On each side of a child's standing trainer two parallel steel tubes, 41.3 mm in diameter with their axes 88 mm apart, stand one behind the other and have to act as one stiff leg. Design the piece that joins them by welding at two heights, 313 mm apart; a child sagging on the hip support bends the front tube with up to 115 N m, which can send 1.3 kN lengthwise through a single joint. The front tube has a 4 mm vent hole at the middle of each joint, everything is powder coated after welding for indoor use, and 240 are needed a year.

The piece bridges 46.7 mm between two round tubes and carries 1.3 kN across itself. I take 22.2 × 1.6 mm tube in S355, which welds straight to the legs. Bending at the weld is 1300 × 0.0234 = 30 N m, and the section modulus of 499 mm³ gives 61 MPa.

Solid bar would need no vent, but it would only add weight; the air shut in the hollow escapes through the vent hole in the front tube during welding and coating.

Both ends are notched to the legs' 41.3 mm diameter, so the tube seats all round and sets the 88 mm spacing by itself. I saw the blank to 52.2 mm, half a millimetre short of full points at each end. That leaves blunt ears instead of feather edges that would burn away under the torch. Sawing and notching need no special tool.

CAD program (CadQuery, mm):

```python
"""Spacer."""

from math import sqrt
import cadquery as cq

INCH = 25.4
TUBE_D = 1.625 * INCH  # both legs
SPACER_D = 0.875 * INCH
WALL = 1.6
UPRIGHT_BACK, LEG_BACK = 158, 246


def notch(z, d):
    """The seat of a tube's end on another tube."""
    return cq.Workplane("XZ", origin=(0, 0, z)).circle(d / 2).extrude(2 * d, both=True)


SPACER_SPAN = LEG_BACK - UPRIGHT_BACK
SPACER_HALF = SPACER_SPAN / 2 - sqrt(TUBE_D**2 - SPACER_D**2) / 2 - 0.5


def make_spacer():
    spacer = (
        cq.Workplane("XY")
        .circle(SPACER_D / 2)
        .circle(SPACER_D / 2 - WALL)
        .extrude(SPACER_HALF, both=True)
    )
    for s in (1, -1):
        spacer = spacer.cut(notch(s * SPACER_SPAN / 2, TUBE_D))
    return spacer


result = make_spacer()
```
